Two of these carry each pull-out leaf of a table, 2,000 a year. Measure out from the table's centre and down from the stored leaf's underside. The 18 mm thick leaf lies level from 180 to 615 mm out. The runner slides in a 24 mm wide notch in an apron, 22 mm thick and centred 555 mm out; the notch floor is 22.5 mm down and falls inward at 2.5°. At the centre it passes a 22 mm thick rail, under a block whose face, on the same slope, is 8.4 mm down.

It travels 438 mm outward. Then a 60 mm stop under its tail meets the rail, and the felted end of the loose top, 613 mm out and 18 mm up, must rest on it. The opposite apron begins 544 mm beyond the centre. The worst load is 279 N, 445 mm outside the notch. Rooms may be damp.

The leaf must stay level while the runner climbs, so a wedge is cut from the runner's top at 2.5°. It starts 21 mm high at the tip and reaches the full 38 mm after 389 mm. That height leaves 0.3 mm under the block and meets the felt of the loose top. Width is 22 mm, 1 mm clear on each side.

With its tip 590 mm out, the runner needs 590 + 438 + 11 + 60 = 1,099 mm, and 2 mm more for the slope, to carry its stop past the rail. At 1,110 mm it still ends 24 mm short of the opposite apron.

Straight-grained beech, sawn, routed, drilled and waxed, slides well. At the notch, 279 x 445 / 5,295 mm³ = 23 MPa. At the innermost screw bore it is 32 MPa, ignoring the leaf.

Two 8 mm dowel bores and three screws fix the leaf. The screw heads sit 17 mm below the leaf, at least 7 mm inside the sliding face. Two pilots under the tail take the stop.

The part in FreeCAD (millimetres):

```python
"""Runner. It slides on z = 0, with its tip at y = 0."""

from math import cos, radians, sin

import FreeCAD as App
import Part
from FreeCAD import Vector

LEAF_L = 435
EASE_R = 1
APRON_T = 22
SLOPE = 2.5  # lifts a leaf by one panel and the felt in its own length
RUNNER_W, TIP_H = 22, 21
TIP_Y, RUNNER_L = 590, 1110
RUNNER_H = 38  # with a leaf drawn, the top's end lies level on its runners, with the felt between
TRAVEL = LEAF_L + 3  # the top drops freely behind a drawn leaf
STOP_T = 12
COS, SIN = (f(radians(SLOPE)) for f in (cos, sin))
STOP_Y = TRAVEL + (TIP_Y + APRON_T / 2 + (TIP_H + STOP_T) * SIN) / COS  # from the runner's tip
DOWEL_D = 8
DOWEL_L = 25
RUNNER_DOWELS, DOWEL_IN_LEAF = (110, 320), 10
RUNNER_BORE = DOWEL_L - DOWEL_IN_LEAF + 1
CLEAR_D, SINK_D, PILOT_D = 4.5, 9, 2.8
RUNNER_SCREWS, RUNNER_GRIP = (70, 215, 360), 17  # from the tip
STOP_SCREWS = (20, 42)  # from the striking face
LONG_PILOT = 24


def on_wedge(shape):  # the runner's level face, at its tip
    return shape.rotated(Vector(0, 0, 0), Vector(1, 0, 0), SLOPE).translated(Vector(0, 0, TIP_H))


# clearance hole upwards, countersink and head access downwards
sink_h = (SINK_D - CLEAR_D) / 2
screw_hole = Part.makeCylinder(SINK_D / 2, RUNNER_H, Vector(0, 0, -RUNNER_H)).multiFuse([
    Part.makeCone(SINK_D / 2, CLEAR_D / 2, sink_h),
    Part.makeCylinder(CLEAR_D / 2, RUNNER_H, Vector(0, 0, sink_h)),
])
runner_seats = [
    on_wedge(screw_hole.translated(Vector(0, y, -RUNNER_GRIP)))
    for y in RUNNER_SCREWS
]
runner_pilots = [
    Part.makeCylinder(PILOT_D / 2, LONG_PILOT, Vector(0, STOP_Y + y, 0))
    for y in STOP_SCREWS
]
runner_bores = [
    on_wedge(Part.makeCylinder(DOWEL_D / 2, RUNNER_BORE, Vector(0, y, -RUNNER_BORE)))
    for y in RUNNER_DOWELS
]
above_wedge = on_wedge(
    Part.makeBox(2 * RUNNER_W, 2 * RUNNER_L, RUNNER_H, Vector(-RUNNER_W, -RUNNER_L, 0))
)

runner = Part.makeBox(RUNNER_W, RUNNER_L, RUNNER_H, Vector(-RUNNER_W / 2, 0, 0))
long_edges = [e for e in runner.Edges if e.BoundBox.YLength > RUNNER_L / 2]
runner = runner.makeFillet(EASE_R, long_edges)
runner = runner.cut(above_wedge)
for tool in runner_seats + runner_pilots + runner_bores:
    runner = runner.cut(tool)

result = runner.removeSplitter()
Part.show(result)
```
